A stepper lies on its side above a robot's base plate and drives a belt down through it; this bracket holds the motor. Origin on the plate's top, below the motor's axis, in the plane of its mounting face; y points away from the motor.
- Motor: NEMA 34, 86 square, 73 pilot, M5 threads on a 69.6 square, 2.25 kg with its fittings. Axis nominally at z 61.3.
- Tolerances and belt preload ask for 1.4 mm of vertical adjustment. An M5 set screw in the plate, at (-10, -6), lifts the motor by its flange to tighten the belt.
- Belt: 15 wide, centred on y 20; it passes the plate's top between x -12 and 36 and pulls the shaft down with 280 N.
- Plate: M5 threads at (28, 44), (7, 44), (-26, 31); 4 mm dowels at (-36, 19), (17.5, 44).
- The shaft must stay parallel to the one it drives after the bracket has been off.
- 300 needed each year, for indoor use.

Two faces at a right angle are the whole job, so I start from extruded 6061-T6 angle, sawn to the motor's 86 mm width, and mill both outer faces square. The legs are 11 mm thick.

The upright is 104 mm tall. Pilot hole and screw holes are slots, 5 mm longer than they are wide, so the motor slides 2.5 mm up or down from the middle against the 1.4 mm asked. The pilot's slot is 73.1 mm wide and guides the motor sideways while it slides. That leaves only 6.5 mm of upright on each side at the motor's axis and 4 mm over the pilot, but the motor's own flange, screwed on at four corners, bridges both.

The foot reaches 53 mm out. A window of 54.5 x 19.1 mm lets the belt through, starting just behind the upright. Three screws hold the foot, and two dowel holes, far apart, bring the shaft back parallel each time.

CAD program (build123d, mm):

```python
"""Motor bracket. An angle: the motor lies against y = 0, the foot stands on z = 0."""

from build123d import *

CLEARANCE = {3: 3.4, 4: 4.5, 5: 5.5, 6: 6.6}
LEAD_IN = 0.4
PILOT_PLAY = 0.1  # round the motor's pilot, on the diameter
DOWEL_PLAY = 0.03
DOWEL_D = 4
MOTOR_S = 86
MOTOR_HOLES = 69.6
MOTOR_PILOT = 73
MOTOR_R, MOTOR_Y = 88, 31
ANGLE_T, FOOT_L, FOOT_CORNER = 11, 53, 8
FOOT_SCREWS = [(116, 75), (95, 75), (62, 62)]  # like the dowels, measured from the robot's origin, where this bracket's own lies at (MOTOR_R, MOTOR_Y)
FOOT_DOWELS = [(52, 50), (105.5, 75)]  # they hold the motor's shaft parallel to the one it drives
FOOT_WINDOW_X, FOOT_WINDOW_Y, FOOT_WINDOW_R = (-16, 38.5), (11.4, 30.5), 3.2
MOTOR_H, TAKE_UP = 61, 2.5  # the motor slides so far up and down in slots, 10 degrees off the belt's line; tolerances and preload ask for 1.4
DOWN = (Align.CENTER, Align.CENTER, Align.MAX)


def square(pitch):
    return [(x * pitch / 2, y * pitch / 2) for x, y in ((1, 1), (-1, 1), (-1, -1), (1, -1))]


def lead_in(d):
    """The chamfer at the mouth of a bore, at the current locations."""
    Cone(d / 2 - 0.1, d / 2 + LEAD_IN, LEAD_IN + 0.1, align=DOWN, mode=Mode.SUBTRACT)


def underside(z):
    """A face that looks down, at that height; its y runs against the piece's."""
    return Plane((0, 0, z), x_dir=(1, 0, 0), z_dir=(0, 0, -1))


FOOT_HOLES, FOOT_DOWEL_HOLES = ([(x - MOTOR_R, y - MOTOR_Y) for x, y in places] for places in (FOOT_SCREWS, FOOT_DOWELS))

with BuildPart() as bracket:
    with BuildSketch() as foot:
        Rectangle(MOTOR_S, FOOT_L, align=(Align.CENTER, Align.MIN))
        fillet(foot.vertices().group_by(Axis.Y)[-1], FOOT_CORNER)
        with Locations((FOOT_WINDOW_X[0], FOOT_WINDOW_Y[0])):
            RectangleRounded(FOOT_WINDOW_X[1] - FOOT_WINDOW_X[0], FOOT_WINDOW_Y[1] - FOOT_WINDOW_Y[0], FOOT_WINDOW_R, align=Align.MIN, mode=Mode.SUBTRACT)
    extrude(amount=ANGLE_T)
    with Locations(*[(x, y, 0) for x, y in FOOT_HOLES]):
        Hole(CLEARANCE[5] / 2)
    with Locations(*[underside(0) * Pos(x, -y) for x, y in FOOT_DOWEL_HOLES]):
        Hole((DOWEL_D + DOWEL_PLAY) / 2)
        lead_in(DOWEL_D)
    Box(MOTOR_S, ANGLE_T, MOTOR_H + MOTOR_S / 2, align=(Align.CENTER, Align.MIN, Align.MIN))
    with BuildSketch(Plane.XZ):
        with Locations((0, MOTOR_H)):
            SlotCenterToCenter(2 * TAKE_UP, MOTOR_PILOT + PILOT_PLAY, rotation=90)
            with Locations(*square(MOTOR_HOLES)):
                SlotCenterToCenter(2 * TAKE_UP, CLEARANCE[5], rotation=90)
    extrude(amount=-ANGLE_T, mode=Mode.SUBTRACT)
    chamfer(bracket.faces().sort_by(Axis.Y)[0].inner_wires().sort_by(SortBy.LENGTH)[-1].edges(), LEAD_IN)

result = bracket.part
```
